Middle housing of a small electric gripper, 1,500 a year. Datum: its jaw-side face (z = 0) and the motor axis; x is the long direction.

- Outline 55 x 30 mm, shared with the guide unit below and the lid above.
- Gear motor: 22 mm across, 48 long, pilot 10 x 3, three M2 threads on an 8.5 radius. Its 12.5 mm shaft must stand 7.5 out at z = 0. It gives off 2.2 W.
- Behind the motor: 11 mm for a board. Beside it: a 24 x 32 board, 15 from the axis, with 5 mm parts.
- Guide unit: M2.5 at (±2.4, ±11.4), 3 mm dowels at (±16, -10.6).
- Lid: M3 at (±24.5, ±12).
- Host, either broad face: M4, 8 deep, at x ±24.3, z 17.7 and 46.1; 4 mm dowels at z 31.9.
- Left side: 12.94 mm cable spigot at z 52.7, held by an M3 set screw from above.
- Right side: knob 3.6 x 3, moving 2, at y -1, z 56.3; lamp shank 2.85 at y 7.5, z 60.2.

Everything is located from this piece, so I mill it from 6061-T6 bar and anodise it. At 1,500 a year a casting die wouldn't save the machining of the seats.

The shaft length fixes the bulkhead: 12.5 - 7.5 = 5 mm. The motor's pilot sits in a 10 mm bore through it, and its screws enter from the jaw side in counterbores. Adding 48 mm of motor and 11 mm for the board makes the body 64 mm high.

The pocket is 42 x 25 mm. That leaves 2.5 mm broad walls close to the motor for its heat, and 6.5 mm narrow sides that take the 8 mm deep M4 threads. Corners of 6.5 mm radius let a stout cutter reach 59 mm down.

Only the top 11 mm on the right opens further, leaving a 1.2 mm wall for knob and lamp. Two 1.5 mm holes in that bay's floor take pins that back up the knob. A line is engraved on both broad faces.

The part in CadQuery (millimetres):

```python
"""Body."""

import math
import cadquery as cq

WIDTH, THICK, CORNER_R = 55, 30, 0.5
BODY_H = 64
SEAM = 0.15  # broken edges where guide unit, body and lid meet
LEAD_IN = 0.3  # chamfer at seats and pin holes
CLEAR = {2: 2.2, 2.5: 2.7, 3: 3.4}
TAP_DRILL = {2: 1.6, 2.5: 2.05, 3: 2.5, 4: 3.3}
RUN_OUT = {2: 0.8, 2.5: 1, 3: 1, 4: 1.5}  # drilled on under a blind thread
REAMER_RUN_OUT = 0.5
MOUNT_X, MOUNT_Z, MOUNT_PITCH = 24.3, 31.9, 14.2
MOUNT_THREADS = [(x, MOUNT_Z + z) for x in (-MOUNT_X, MOUNT_X) for z in (-MOUNT_PITCH, MOUNT_PITCH)]  # M4, for the host's bracket
MOUNT_PINS = [(x, MOUNT_Z) for x in (-MOUNT_X, MOUNT_X)]  # 4 H7, for ISO 8734 dowels
MOUNT_THREAD_DEPTH, MOUNT_PIN_D, MOUNT_PIN_DEPTH = 8, 4, 4.5  # the back has the same holes and panel line
MOUNT_EDGE = 0.2  # broken mouths of all six
PANEL_HALF = [(21.8, 0.9), (21.8, 9.8), (16, 15.6), (16, 54.7), (12.3, 58.4)]
PANEL_LINE = PANEL_HALF + [(-x, z) for x, z in reversed(PANEL_HALF)]
PANEL_DEPTH = 0.35  # engraved with a 90 degree point
BOSS_Z = 52.7
KNOB_Y, KNOB_Z = -2, 56.3
LAMP_Y, LAMP_Z = 7.5, 60.2
BULKHEAD = 5  # the wall that carries the gear motor
CAVITY_L, CAVITY_W, CAVITY_R = 42, 25, 6.5
BAY_W, BAY_R, BAY_DEPTH, SWITCH_WALL = 19.2, 2.1, 11, 1.2  # the bay for switch and lamp
CAP_SCREW_INSET = 3
CAP_SCREWS = [(sx * (WIDTH / 2 - CAP_SCREW_INSET), sy * (THICK / 2 - CAP_SCREW_INSET)) for sx, sy in ((1, 1), (-1, 1), (-1, -1), (1, -1))]
CAP_THREAD_DEPTH = 6
RAIL_X = 16
GUIDE_SCREW_X, GUIDE_SCREW_Y = 2.4, 11.4  # between the rails, where no jaw covers them
GUIDE_SCREWS = [(sx * GUIDE_SCREW_X, sy * GUIDE_SCREW_Y) for sy in (1, -1) for sx in (-1, 1)]
GUIDE_THREAD_DEPTH = 6
DOWEL_D = 3
DOWEL_PRESS_D = 2.98
DOWELS = [(side * RAIL_X, -10.6) for side in (-1, 1)]  # both in front, so that the base fits one way only
PILOT_D = 10
FLANGE_SCREWS = [(8.5 * math.cos(math.radians(a)), 8.5 * math.sin(math.radians(a))) for a in (0, 120, 240)]
FLANGE_SINK_D, FLANGE_SINK = 4.2, 2.2
KNOB_W = 3.6
KNOB_H = 3
KNOB_TRAVEL, KNOB_OVERTRAVEL, KNOB_PLAY, KNOB_SLOT_R = 2, 0.15, 0.2, 0.8  # the slot stops the knob 0.15 past either end of its travel
KNOB_SLOT = (KNOB_W + KNOB_TRAVEL + 2 * KNOB_OVERTRAVEL, KNOB_H + 2 * KNOB_PLAY)
SHUTTER_T = 1
SHUTTER_GAP = 0.1
SWITCH_Y = KNOB_Y + KNOB_TRAVEL / 2
KNOB_PIN_D = 1.5
KNOB_PIN_DEPTH = 3
KNOB_PINS = [(WIDTH / 2 - SWITCH_WALL - SHUTTER_T - 2 * SHUTTER_GAP - KNOB_PIN_D / 2, SWITCH_Y + y) for y in (-4.3, 4.3)]
LENS_HOLE_D = 3
INSERT_HOLE_D = 13  # passes the cable's JST GH plug, 12 across its corners
SPIGOT_L = 6.5
BOSS_SCREW_X = (SPIGOT_L - WIDTH) / 2


def facing_down(z):
    """A plane on an underside; its y runs against the piece's."""
    return cq.Plane(origin=(0, 0, z), xDir=(1, 0, 0), normal=(0, 0, -1))


def flipped(points):
    return [(x, -y) for x, y in points]


def turned(profile):
    """A solid of revolution about z through (radius, z) points."""
    return cq.Workplane("XZ").polyline(profile).close().revolve(360, (0, 0, 0), (0, 1, 0))


def drill_point(d):
    return d / 2 / math.tan(math.radians(70))


def tapped_hole(d, depth):
    """A blind thread below z = 0, with its run-out and drill point."""
    core, drilled = TAP_DRILL[d], depth + RUN_OUT[d]
    return turned([(0, 0), (d / 2, 0), (d / 2, -depth), (core / 2, -depth), (core / 2, -drilled), (0, -drilled - drill_point(core))])


def pin_hole(d, depth, edge=0.1):
    """A reamed blind hole below z = 0, with a lead-in and a flat floor under the reamer's reach."""
    r = d / 2
    return turned([(0, 0), (r + edge, 0), (r, -edge), (r, -depth), (r - 0.1, -depth), (r - 0.1, -depth - REAMER_RUN_OUT), (0, -depth - REAMER_RUN_OUT)])


def panel_groove():
    """The engraved line of the front face."""
    path = cq.Workplane("XZ", origin=(0, -THICK / 2, 0)).polyline(PANEL_LINE)
    groove = (
        cq.Workplane("XY", origin=(PANEL_LINE[0][0], -THICK / 2, PANEL_LINE[0][1]))
        .polyline([(0, PANEL_DEPTH), (-2 * PANEL_DEPTH, -PANEL_DEPTH), (2 * PANEL_DEPTH, -PANEL_DEPTH)])
        .close()
        .sweep(path, transition="right")
    )
    ends = (
        cq.Workplane("XZ", origin=(0, PANEL_DEPTH - THICK / 2, 0))
        .pushPoints([PANEL_LINE[0], PANEL_LINE[-1]])
        .eachpoint(cq.Solid.makeCone(0, 2 * PANEL_DEPTH, 2 * PANEL_DEPTH), useLocalCoordinates=True)
    )
    return groove.union(ends)


body = (
    cq.Workplane("XY")
    .rect(WIDTH, THICK)
    .extrude(BODY_H)
    .edges("|Z")
    .fillet(CORNER_R)
    .faces("|Z")
    .edges()
    .chamfer(SEAM)
)
top = cq.Workplane("XY", origin=(0, 0, BODY_H))
cavity = (
    cq.Workplane("XY", origin=(0, 0, BULKHEAD))
    .rect(CAVITY_L, CAVITY_W)
    .extrude(BODY_H - BULKHEAD)
    .edges("|Z")
    .fillet(CAVITY_R)
)
bay_floor = cq.Workplane("XY", origin=(0, 0, BODY_H - BAY_DEPTH))
bay = (
    bay_floor
    .box(WIDTH / 2 - SWITCH_WALL, BAY_W, BAY_DEPTH, centered=(False, True, False))
    .edges("|Z")
    .fillet(BAY_R)
)
body = body.cut(cavity).cut(bay)
body = body.copyWorkplane(bay_floor).pushPoints(KNOB_PINS).hole(KNOB_PIN_D, KNOB_PIN_DEPTH)
body = body.cut(top.pushPoints(CAP_SCREWS).eachpoint(tapped_hole(3, CAP_THREAD_DEPTH), useLocalCoordinates=True))
body = body.copyWorkplane(top).pushPoints([(BOSS_SCREW_X, 0)]).hole(3, BODY_H - BOSS_Z)

# bulkhead: gearhead seat and screws, dowels and threads for the guide base
underside = cq.Workplane(facing_down(0))
body = (
    body.cut(cq.Workplane("XY").circle(PILOT_D / 2).extrude(BULKHEAD))
    .edges("%CIRCLE")
    .filter(lambda e: abs(e.radius() - PILOT_D / 2) < 1e-6)
    .chamfer(LEAD_IN)
)
body = (
    body.copyWorkplane(underside)
    .pushPoints(flipped(FLANGE_SCREWS))
    .cboreHole(CLEAR[2], FLANGE_SINK_D, FLANGE_SINK, BULKHEAD)
)
body = (
    body.copyWorkplane(underside)
    .pushPoints(flipped(DOWELS))
    .cskHole(DOWEL_PRESS_D, DOWEL_D + 2 * LEAD_IN, 90, BULKHEAD)
)
body = body.cut(
    underside.pushPoints(flipped(GUIDE_SCREWS)).eachpoint(tapped_hole(2.5, GUIDE_THREAD_DEPTH), useLocalCoordinates=True)
)

# broad faces
face = cq.Workplane("XZ", origin=(0, -THICK / 2, 0))
mount_thread = tapped_hole(4, MOUNT_THREAD_DEPTH).union(
    turned([(0, 0), (4 / 2 + MOUNT_EDGE, 0), (4 / 2, -MOUNT_EDGE), (0, -MOUNT_EDGE)])
)
mount_pin = pin_hole(MOUNT_PIN_D, MOUNT_PIN_DEPTH, MOUNT_EDGE)
front = (
    panel_groove()
    .union(face.pushPoints(MOUNT_THREADS).eachpoint(mount_thread, useLocalCoordinates=True))
    .union(face.pushPoints(MOUNT_PINS).eachpoint(mount_pin, useLocalCoordinates=True))
)
for turn in (0, 180):
    body = body.cut(front.rotate((0, 0, 0), (0, 0, 1), turn))

# narrow faces
insert_hole = cq.Workplane("YZ").moveTo(0, BOSS_Z).circle(INSERT_HOLE_D / 2).extrude(-WIDTH / 2)
lens_hole = cq.Workplane("YZ").moveTo(LAMP_Y, LAMP_Z).circle(LENS_HOLE_D / 2).extrude(WIDTH / 2)
knob_slot = (
    cq.Workplane("YZ")
    .moveTo(SWITCH_Y, KNOB_Z)
    .rect(*KNOB_SLOT)
    .extrude(WIDTH / 2)
    .edges("|X")
    .fillet(KNOB_SLOT_R)
)
body = body.cut(insert_hole).cut(lens_hole).cut(knob_slot)

result = body
```
